In a robot's elbow joint this part centres a thin tube's rear bearing, holds the encoder reader and leads heat away from the drive board. Datum: joint axis and front face.

- Three pillars, 10 across, on a 79 circle at 60°, 180° and 300°. Each ends in a 5.98 head, 2 high, with an M3 thread.
- Bearing 20 × 27 × 4, put in from the front.
- Reader board on the front, 53 across: two 2.5 mm pins at 0° and 180° and two M2.5 screws at 90° and 270°, on a 47.5 circle.
- Drive board behind it, on standoffs with 8 mm M3 studs in line with the pillars. A heat pad, 26 × 10, is centred at x −2, y 31.5.
- Motor leads rise on the +x side, beyond x 36.
- Light loads. The board must come off without shifting reader or bearing.
- 1,000 a year.

The outline is flat and only a few holes are precise, so I laser cut it from 5 mm 6061 plate, then bore and drill it on the mill. Aluminium carries the board's heat sideways to the pillars.

The disc is 79 across, which just covers the heat pad's farthest corner, 39.5 from the axis. Ears of 5.5 radius cover the pillars. The +x side is cut flat at 34 to clear the motor leads.

Three 6 mm recesses drop over the pillars' heads and set the plate's place. The standoffs' studs pass through 3.4 holes and only clamp it. The bearing seat is 26.99, a light press, 4.2 deep, with a 0.8 lip that stops the outer ring. The reader has its own pressed pins and tapped holes on the front, so removing the drive board leaves its alignment alone.

The model, in FreeCAD:

```python
"""Medium encoder plate."""

import math
import FreeCAD as App
import Part
from FreeCAD import Vector

# rotor shaft, bearings and seals (bore, outside, width)
tube_bearing = (20, 27, 4)
# spring-applied brake
brake = 68
# pillars, which locate the encoder plate and lead the board's heat to the carrier
pillar = 10
pillar_circle = 79

PIN_PRESS = 0.02
BEARING_FIT = 0.01  # the seat is so much smaller than the bearing's outer ring: M7, a light press
PILLARS = (60, 180, 300)  # degrees from +x
READER_PIN = 2.5
READER_PINS = (0, 180)
READER_M = 2.5
READER_SCREWS = (90, 270)
ENCODER_PLATE, PLATE_LIP = 5, 0.8
PILLAR_HEAD = 6
PILLAR_HEAD_LEN = 2
CLEAR = {3: 3.4}
BLEND = 2  # radius of the outline's corners

reader_circle = tube_bearing[0] + 27.5


def polar(r, degrees, z=0):
    return Vector(r * math.cos(math.radians(degrees)), r * math.sin(math.radians(degrees)), z)


def on_circle(d, turns, z=0):
    return [polar(d / 2, turn, z) for turn in turns]


def shoulder(bearing):
    """Diameter of a shoulder that bears on one ring only."""
    return (bearing[0] + bearing[1]) / 2


def arc(centre, start, end):
    """The shorter arc round a centre."""
    radius = (start - centre).Length
    middle = (start - centre) + (end - centre)
    return Part.Arc(start, centre + middle * (radius / middle.Length), end).toShape()


def encoder_plate_outline():
    """A disc with an ear on each pillar, flat where the leads rise."""
    origin = Vector(0, 0, 0)
    disc = pillar_circle / 2
    ear = pillar / 2 + 0.5
    flat = brake / 2

    # corners between the flat and the disc
    x = flat - BLEND
    y = math.sqrt((disc - BLEND) ** 2 - x ** 2)
    low, high = Vector(x, -y, 0), Vector(x, y, 0)
    flat_low, flat_high = Vector(flat, -y, 0), Vector(flat, y, 0)
    start = high * (disc / (disc - BLEND))
    end = low * (disc / (disc - BLEND))
    edges = [Part.LineSegment(flat_low, flat_high).toShape(), arc(high, flat_high, start)]

    # angle from an ear's centre to the centres of the radii beside it
    lean = math.degrees(math.acos(
        ((disc + BLEND) ** 2 + disc ** 2 - (ear + BLEND) ** 2) / (2 * (disc + BLEND) * disc)))
    for turn in PILLARS:
        centre = polar(disc, turn)
        before = polar(disc + BLEND, turn - lean)
        after = polar(disc + BLEND, turn + lean)
        a = polar(disc, turn - lean)
        b = centre + (before - centre) * (ear / (ear + BLEND))
        c = centre + (after - centre) * (ear / (ear + BLEND))
        d = polar(disc, turn + lean)
        edges += [arc(origin, start, a), arc(before, a, b), arc(centre, b, c), arc(after, c, d)]
        start = d

    edges += [arc(origin, start, end), arc(low, end, flat_low)]
    return Part.Face(Part.Wire(edges))


def plate_bores():
    """The seat of the cable tube's rear bearing (M7), and the opening in the lip behind it."""
    return tube_bearing[1] - BEARING_FIT, shoulder(tube_bearing) + 1


def holes(d, places):
    """Holes through the plate."""
    return [Part.makeCylinder(d / 2, ENCODER_PLATE + 2, place - Vector(0, 0, 1)) for place in places]


(seat, lip), deep = plate_bores(), ENCODER_PLATE - PLATE_LIP
piece = encoder_plate_outline().extrude(Vector(0, 0, ENCODER_PLATE))

cuts = [
    Part.makeCone(seat / 2 + 0.3, seat / 2, 0.3),
    Part.makeCylinder(seat / 2, deep - 0.3, Vector(0, 0, 0.3)),
]
cuts += holes(lip, [Vector(0, 0, 0)])
cuts += holes(CLEAR[3], on_circle(pillar_circle, PILLARS))
cuts += [Part.makeCylinder(PILLAR_HEAD / 2, PILLAR_HEAD_LEN + 0.8, place)
         for place in on_circle(pillar_circle, PILLARS)]
cuts += holes(READER_PIN - PIN_PRESS, on_circle(reader_circle, READER_PINS))
cuts += holes(READER_M, on_circle(reader_circle, READER_SCREWS))
for tool in cuts:
    piece = piece.cut(tool)

result = piece.removeSplitter()
Part.show(result)
```
